The motor of a hollow robot joint is closed at the rear by this part, which carries the rotor's rear bearing and the brake. With the brake's mounting face as zero and forward positive, the housing has a 98 mm bore with a shoulder at +4 mm and three M2.5 screws on a 92.5 mm circle coming from the front; the bearing, 42 mm outside and 7 mm wide, lies from −4 to +3 mm and is pushed rearward with up to 330 N; the brake is 62 mm across, with a 47 mm bore, 6 mm deep before it narrows to 37 mm, and three M2.5 screws on a 55 mm circle. Three motor leads of 1.8 mm must pass side by side about 32 mm from the axis, opposite one screw of each circle, the brake torque is 1.2 N m, and four are needed a year.

The rotor's alignment depends on this piece, so the 97.98 mm rim and the 42 mm bearing seat must share an axis within 0.025 mm. Turning from 6061 does that.

The plate is 4 mm thick and fills the space to the housing's shoulder. The bearing needs more depth, so a boss of 46.96 mm runs 5 mm to the rear. It also centres the brake. A lip of 38.5 mm bore and 1 mm thickness stops the bearing's outer ring; 330 N shears it with only about 2.5 MPa.

All six screw holes are M2.5 threads through the plate, so no nuts are needed in a closed housing. A notch 10 mm wide, milled from 29 mm radius outward, passes the three leads beside the brake. Rounded corners alone would leave its edges on both faces of the plate sharp, and these could cut the leads' insulation, so they are broken by 0.5 mm all round the notch.

CAD program (build123d, mm):

```python
"""End shield."""

import math
from dataclasses import dataclass
from typing import NamedTuple
from build123d import *

SLIP = 0.04
EDGE = 0.5
CLOSE = 0.02
PITCH = {2.5: 0.45, 3: 0.5, 4: 0.7, 5: 0.8, 6: 1}
CORE = {2.5: 2.05, 3: 2.5, 4: 3.3, 5: 4.2, 6: 5}
CLEAR = {2.5: 2.9, 3: 3.4, 4: 4.5, 5: 5.5, 6: 6.6, 8: 9}
COUNTERBORE = {2.5: 5, 3: 6.5, 4: 8, 6: 11}
SUNK_HEAD = 2.24  # ISO 10642, times the thread
POINT = 140  # carbide drills
HAT_T = 3
BEARING_D = 42
BEARING_W = 7
BEARING_LIP = 38.5
CAM_SINK = 3.5
SHIELD_T = 4
SHIELD_BOSS_D = 47
SHIELD_BOSS = 5
NOTCH_W, NOTCH_R = 10, 29
BRAKE_L = 11
BRAKE_PCD = 55
MOUNT_T = 4
READER_T = 1.6
BOARD_BACK = 26
PAD_T = 1


@dataclass(frozen=True)
class Joint:
    """One size of joint. Its z values run forward from the front face of the joint's output bearing; the shield itself is drawn with z = 0 on the brake's mounting face"""
    size: int
    ring_d: float  # crossed roller bearing
    ring_l: float
    race_d: float
    ring_bore: float
    seal_d: float
    bolt: float
    bolt_pcd: float
    mount_bore: float
    pitch_d: float  # strain wave set
    hat_bore: float
    spline_d: float
    spline_z: float
    spline_pcd: float
    flange_d: float  # output flange
    flange_z: float
    link_screw: float
    link_pcd: float
    stator_d: float  # motor
    stator_bore: float
    stack: float
    stator_l: float
    wall_z: float
    shield_z: float  # rear face of the end shield
    housing_d: float
    rear_bore: float
    shield_pcd: float
    cap_pcd: float

    @property
    def front_z(self):
        return -self.ring_l - HAT_T

    @property
    def stack_z(self):
        return self.wall_z - 1 - (self.stator_l - self.stack) / 2

    @property
    def clip_z(self):
        return self.spline_z - CAM_SINK

    @property
    def board_z(self):
        return self.shield_z - BOARD_BACK

    @property
    def cap_z(self):
        return self.board_z - PAD_T

    @property
    def reader_z(self):
        return self.shield_z - BRAKE_L - MOUNT_T - READER_T


BIG = Joint(size=25, ring_d=110, ring_l=19, race_d=85, ring_bore=68, seal_d=93, bolt=4, bolt_pcd=102, mount_bore=91,
            pitch_d=64, hat_bore=84, spline_d=85, spline_z=9, spline_pcd=76, flange_d=89, flange_z=18, link_screw=6, link_pcd=50,
            stator_d=85, stator_bore=53, stack=16, stator_l=27, wall_z=-26, shield_z=-60, housing_d=114, rear_bore=98, shield_pcd=92.5, cap_pcd=104)


class Holes(NamedTuple):
    """A pattern of like holes. They start on "face" and run against its normal."""
    name: str
    kind: str  # "clear", "counterbore", "countersink", "tap", "ream" or "recess"
    size: float  # the screw, pin or recess
    face: Plane
    spots: list
    depth: float
    blind: bool = False
    sink: float = 0
    play: float = 0

    @property
    def finished_d(self):
        return round(self.size + self.play, 2) if self.kind in ("tap", "ream") else self.drill_d

    @property
    def drill_depth(self):
        return self.depth + (2 * PITCH[self.size] if self.kind == "tap" and self.blind else 0)

    @property
    def drill_d(self):
        if self.kind in ("ream", "recess"):
            return self.size - 0.2 * (self.kind == "ream")
        return (CORE if self.kind == "tap" else CLEAR)[self.size]

    @property
    def places(self):
        return [self.face.location * Pos(x, y) for x, y in self.spots]


def polar(r, angle):
    return r * math.cos(math.radians(angle)), r * math.sin(math.radians(angle))


def pitch_circle(pcd, count, start=0):
    return [polar(pcd / 2, start + 360 * k / count) for k in range(count)]


def top(z):
    return Plane.XY.offset(z)


def chamfered(profile):
    """(radius, z) corners of a turned profile that is given as (diameter, z) or (diameter, z, chamfer)."""
    corners, out = [Vector(p[0] / 2, p[1]) for p in profile], []
    for k, p in enumerate(profile):
        here, beside = corners[k], (corners[k - 1], corners[(k + 1) % len(corners)])
        out += [here + (q - here).normalized() * p[2] for q in beside] if len(p) > 2 else [here]
    return [(round(q.X, 4), round(q.Y, 4)) for q in out]


def half_section(profile):
    with BuildSketch(Plane.XZ) as sketch:
        Polygon(*chamfered(profile), align=None)
    return sketch.sketch


def hole_tool(h):
    """The room that one hole of a pattern takes."""
    d = h.finished_d
    mouth = {"counterbore": lambda: [(COUNTERBORE[h.size], 0), (COUNTERBORE[h.size], -h.sink), (d, -h.sink)],
             "countersink": lambda: [(SUNK_HEAD * h.size, 0), (d, -(SUNK_HEAD * h.size - d) / 2)]}.get(h.kind, lambda: [(d, 0)])()
    cone = h.drill_d / 2 / math.tan(math.radians(POINT / 2))
    floor = [(h.drill_d, -h.depth), (h.drill_d, -h.drill_depth), (0, -h.drill_depth - cone)] if h.blind else [(0, -h.depth)]
    with BuildPart() as tool:
        revolve(half_section(list(dict.fromkeys([(0, 0), *mouth, (d, -h.depth), *floor]))), Axis.Z)
    return tool.part


def drill(*patterns):
    for h in patterns:
        tool = hole_tool(h)
        with Locations(*h.places):
            add(tool, mode=Mode.SUBTRACT)


def shield_spots(g):
    return pitch_circle(g.shield_pcd, 3, 90)


BRAKE_SPOTS = pitch_circle(BRAKE_PCD, 3, 90)


def shield_profile(g):
    seat_z = 3 - BEARING_W
    return [(BEARING_D, SHIELD_T, EDGE), (g.rear_bore - CLOSE, SHIELD_T, EDGE), (g.rear_bore - CLOSE, 0, EDGE), (SHIELD_BOSS_D - SLIP, 0), (SHIELD_BOSS_D - SLIP, -SHIELD_BOSS, EDGE),
            (BEARING_LIP, -SHIELD_BOSS), (BEARING_LIP, seat_z), (BEARING_D, seat_z)]


def shield_drilling(g):
    return [Holes("shield and brake screws", "tap", 2.5, top(SHIELD_T), shield_spots(g) + BRAKE_SPOTS, SHIELD_T)]


def notch_outline(g, wider=0):
    """The notch for the motor leads, so much wider on every side."""
    with BuildSketch() as sketch:
        with Locations((0, wider - NOTCH_R)):
            RectangleRounded(NOTCH_W + 2 * wider, g.rear_bore / 2 - NOTCH_R + 10 + 2 * wider, NOTCH_W / 2 - 1 + wider, align=(Align.CENTER, Align.MAX))
    return sketch.sketch


g = BIG

with BuildPart() as shield:
    revolve(half_section(shield_profile(g)), Axis.Z)
    notch = [top(z) * notch_outline(g, wider) for z, wider in ((0, EDGE), (EDGE, 0), (SHIELD_T - EDGE, 0), (SHIELD_T, EDGE))]
    loft(notch, ruled=True, mode=Mode.SUBTRACT)  # way for the motor leads, its edges broken on both faces to spare their insulation
    drill(*shield_drilling(g))

result = shield.part
```
